Cover for a live 218 V cable terminal on a fuel cell stack. The same piece must serve both poles, where the conductor enters from opposite sides.

Measured from the terminal bolt's axis, with z = 0 on the base's rim and y toward the cable:
- Base 56 mm wide, starting at y = -27 mm.
- Live pad up to y = 21 mm. An 80 mm test finger put in at the cable's opening must not reach it.
- Cable 19 to 30 mm in diameter, sunk 1.5 mm into the base.
- Cable lug M10, for 120 to 240 mm², bolted to the pad. Its barrel is live too, and ends within a finger's reach of the cable's opening.
- Cable cleat on the base, from y = 112 mm. Screwed down on the cable, it stands as a shutter before the opening and keeps a finger from the barrel.
- Conductor sleeve crossing the rim at x = 28 or -28 mm: 43.2 mm wide, standing 0.6 mm proud.
- Hinge: 3 mm pin along x at y = -31.5, z = 0, with a knurl of 3.25 mm, 8 mm long, at one end. The base's lug fills x = ±7.95 mm. The lid must stay at any angle up to 120°; a 3 x 2 mm O-ring on the pin may brake it.
- Closing screw M3 at (-23.5, 100).

Reach sets the length. The lid runs to y = 110 mm, which puts its mouth 89 mm from the live pad, beyond the finger's 80. That guards the bare pad only. Over a 19 mm cable the mouth leaves 12.5 mm, enough for a 12 mm finger to reach the lug's barrel, so the cleat must be screwed down before the terminal is live. The largest cable sets the height: its top stands 28.5 mm over the rim, so the mouth is an arch 32.5 mm wide and 30 mm high in a lid of 36 mm.

It is 56 mm wide over the lug's palm and narrows to 40 mm over the barrel, which leaves room for a screw ear beside it. Shallow notches on both sides let the conductor's sleeve in from either, so one mould serves both poles.

Two 8 mm knuckles straddle the base's lug. One stands 1.6 mm off, so the 2 mm O-ring between them is squeezed by a fifth and brakes the hinge. The pin is a press fit in the lid.

PA6-GF30 V0 with 2 mm walls takes knocks and resists fire. A slide forms each knuckle's hole.

The model, in FreeCAD:

```python
"""Terminal lid."""

import math

import FreeCAD as App
import Part
from FreeCAD import Vector

SIDES = (1, -1)
EDGE_HOLE = 3.4
DRAFT = 1
TAB_W = 42
WRAP_T = 0.6
WRAP_BED_W = TAB_W + 2.4
BASE_W = 56
BASE_FRONT = -27
BASE_R = 5
LID_END, LID_H, LID_WALL, SNOUT_W, SNOUT_YS = 110, 36, 2, 40, (50, 62)  # the mouth lies 89 from the pad, beyond a finger's reach
CABLE_D = 30
CABLE_GATE_W = 32.5
CABLE_FLARE = 3
HINGE_Y = BASE_FRONT - 4.5
HINGE_R = 3.5
HINGE_LUG_L = 16
HINGE_PIN_D = 3
KNUCKLE_X, KNUCKLE_L, BRAKE_GAP = HINGE_LUG_L / 2 + 0.05, 8, 1.5  # an O-ring, squeezed by a fifth between lug and right knuckle, holds the lid at any angle
KNURL_HOLE = HINGE_PIN_D - 0.05
LID_SCREW_AT = (-23.5, 100)
EAR_W = 9


def drafted(inset, height, top_radius):
    """A prism on the lid's plan that narrows with its height, with its top edges rounded."""
    top_inset = inset + height * math.tan(math.radians(DRAFT))
    prism = Part.makeLoft([lid_plan(inset), lid_plan(top_inset, height)], True, True)
    top_edges = [e for e in prism.Edges if all(abs(v.Z - height) < 0.01 for v in e.Vertexes)]
    return prism.makeFillet(top_radius, top_edges)


def lid_plan(inset=0.0, z=0.0):
    """Wide over the lug's palm, and narrow over its barrel."""
    half = [(BASE_W / 2, BASE_FRONT), (BASE_W / 2, SNOUT_YS[0]), (SNOUT_W / 2, SNOUT_YS[1]), (SNOUT_W / 2, LID_END)]
    points = [Vector(x, y, z) for x, y in half + [(-x, y) for x, y in half[::-1]]]
    arcs = []
    for i, corner in enumerate(points):
        before = corner - points[i - 1]
        after = points((i + 1) % len(points)) if callable(points) else points[(i + 1) % len(points)]
        after = after - corner
        n1 = Vector(before.y, -before.x, 0).normalize()
        n2 = Vector(after.y, -after.x, 0).normalize()
        # the radius is negative in the hollow corners
        radius = BASE_R if before.cross(after).z > 0 else -BASE_R
        center = corner - (n1 + n2) * (radius / (1 + n1.dot(n2)))
        middle = (n1 + n2).normalize()
        arcs.append([center + n * (radius - inset) for n in (n1, middle, n2)])
    edges = []
    for i, arc in enumerate(arcs):
        edges.append(Part.Arc(*arc).toShape())
        edges.append(Part.makeLine(arc[2], arcs[(i + 1) % len(arcs)][0]))
    return Part.Wire(edges)


def lid_openings():
    """An arch for the cable at the rear, and a shallow notch for the tab's sleeve on each side, so that one lid serves both poles."""
    flare = math.radians(CABLE_FLARE)
    radius = CABLE_D / 2
    y = LID_END - 2 * LID_WALL
    center_x = CABLE_GATE_W / 2 - CABLE_D * math.tan(flare) - radius * math.tan((math.pi / 2 - flare) / 2)

    def on_arc(side, angle):
        return Vector(side * (center_x + radius * math.cos(angle)), y, CABLE_D - radius + radius * math.sin(angle))

    angles = (flare, (flare + math.pi / 2) / 2, math.pi / 2)
    right = [on_arc(1, a) for a in angles]
    left = [on_arc(-1, a) for a in angles[::-1]]
    foot_right, foot_left = Vector(CABLE_GATE_W / 2, y, 0), Vector(-CABLE_GATE_W / 2, y, 0)
    arch = Part.Wire([
        Part.makeLine(foot_left, foot_right),
        Part.makeLine(foot_right, right[0]),
        Part.Arc(*right).toShape(),
        Part.makeLine(right[2], left[0]),
        Part.Arc(*left).toShape(),
        Part.makeLine(left[2], foot_left),
    ])
    openings = [Part.Face(arch).extrude(Vector(0, 4 * LID_WALL, 0))]
    for side in SIDES:
        corner = Vector(side * BASE_W / 2 - 2 * LID_WALL, -WRAP_BED_W / 2, 0)
        openings.append(Part.makeBox(4 * LID_WALL, WRAP_BED_W, WRAP_T + 0.1, corner))
    return openings


def knuckle(x):
    """A hinge barrel with a web that runs into the lid's front wall."""
    top = Vector(x, HINGE_Y, HINGE_R)
    front = Vector(x, HINGE_Y - HINGE_R, 0)
    back = Vector(x, HINGE_Y + HINGE_R, 0)
    web_low, web_high = Vector(x, BASE_FRONT + 1, 0), Vector(x, BASE_FRONT + 1, HINGE_R)
    profile = Part.Wire([
        Part.Arc(top, front, back).toShape(),
        Part.makeLine(back, web_low),
        Part.makeLine(web_low, web_high),
        Part.makeLine(web_high, top),
    ])
    return Part.Face(profile).extrude(Vector(KNUCKLE_L, 0, 0))


outside, inside = drafted(0, LID_H, LID_WALL + 0.8), drafted(LID_WALL, LID_H - LID_WALL, 0.8)

screw = Vector(*LID_SCREW_AT, 0)
ear = Part.makeCylinder(EAR_W / 2, LID_WALL, screw)
ear = ear.fuse(Part.makeBox(EAR_W, EAR_W, LID_WALL, screw - Vector(0, EAR_W / 2, 0)))
ear = ear.cut(Part.makeCylinder(EDGE_HOLE / 2, LID_WALL, screw))

knuckles = [knuckle(-KNUCKLE_X - KNUCKLE_L), knuckle(KNUCKLE_X + BRAKE_GAP)]
pin_hole = Part.makeCylinder(KNURL_HOLE / 2, BASE_W, Vector(-BASE_W / 2, HINGE_Y, 0), Vector(1, 0, 0))

lid = outside.multiFuse([ear] + knuckles).removeSplitter()
lid = lid.cut(pin_hole)
lid = lid.cut(inside)
for opening in lid_openings():
    lid = lid.cut(opening)

result = lid
Part.show(result)
```
